- Lower of two bushes that guide the upper end of an actuator's pinion; it also keeps a stop cam down on its seat.
- Datum: the roof inside the housing, on the pinion axis.
- Above the datum: a 25 mm bore in aluminium. An O-ring's room starts 4.5 mm up; the second bush holds the bore from 7 to 13 mm.
- Below the datum: a recess 30 mm across. The cam's top face turns 4.5 mm below the datum.
- Pinion journal: 21.9 mm, pushed up through the bush after it is fitted.
- Load: 6.7 kN sideways on both bushes together when the drive stalls on its stop; a quarter turn each stroke. Greased.
- Fitted from inside the housing. 5,000 a year.

Two jobs call for a flanged bush: the sleeve guides the pinion and the flange holds the cam. It is acetal, which runs well on steel with little grease, and is turned from tube, since every face is round.

The sleeve is 25.08 mm outside for a press fit, with a chamfer to start it. Its bore is made 22.08 mm and closes to about 22.0, leaving 0.05 mm a side on the journal. It is 4.4 mm long, just short of the O-ring's room.

The flange is 29 mm across and 4.2 mm thick, which leaves the cam 0.3 mm of play.

Only the sleeves are backed by metal. Over 4.4 + 6 mm of length and 22 mm of width, 6.7 kN averages 29 MPa. This bush is nearer the stop and takes more than its share, so its wear has to be tested.

The model, in build123d:

```python
"""Disc bearing."""

from build123d import *

GROOVE_W = 2.5
ACT_TOP = 53.5
HIGH_D = 22
ROOF_Z = 40.5
ROOF_D = 30
BUSH_D = 25
BUSH_H = 6
HIGH_SEAL_Z = ACT_TOP - BUSH_H - GROOVE_W / 2
CAM_Z = 20.5
CAM_T = 15.5


def turned(points, axis=Axis.Z, mode=Mode.ADD):
    """Revolves (radius, place along the axis) points."""
    with BuildSketch(Plane.XZ if axis == Axis.Z else Plane.YX) as half:
        with BuildLine():
            Polyline(*points, close=True)
        make_face()
    revolve(half.sketch, axis, mode=mode)


BUSH_TIGHT = 0.08  # a bush's bore closes by as much when it is pressed in
DISC_BUSH = (HIGH_SEAL_Z - GROOVE_W / 2 - ROOF_Z - 0.1, ROOF_Z - CAM_Z - CAM_T - 0.3)


def bush_skin(sleeve):
    r = (BUSH_D + BUSH_TIGHT) / 2
    return [(r - 0.25, sleeve), (r, sleeve - 0.4), (r, 0), (ROOF_D / 2 - 0.5, 0)]


def flanged_bush(sleeve, flange):
    bore = (HIGH_D + BUSH_TIGHT) / 2
    return make_turned(*bush_skin(sleeve), (ROOF_D / 2 - 0.5, -flange), (bore, -flange), (bore, sleeve))


def make_turned(*points):
    with BuildPart() as p:
        turned(points)
    return p.part


result = flanged_bush(*DISC_BUSH)
```
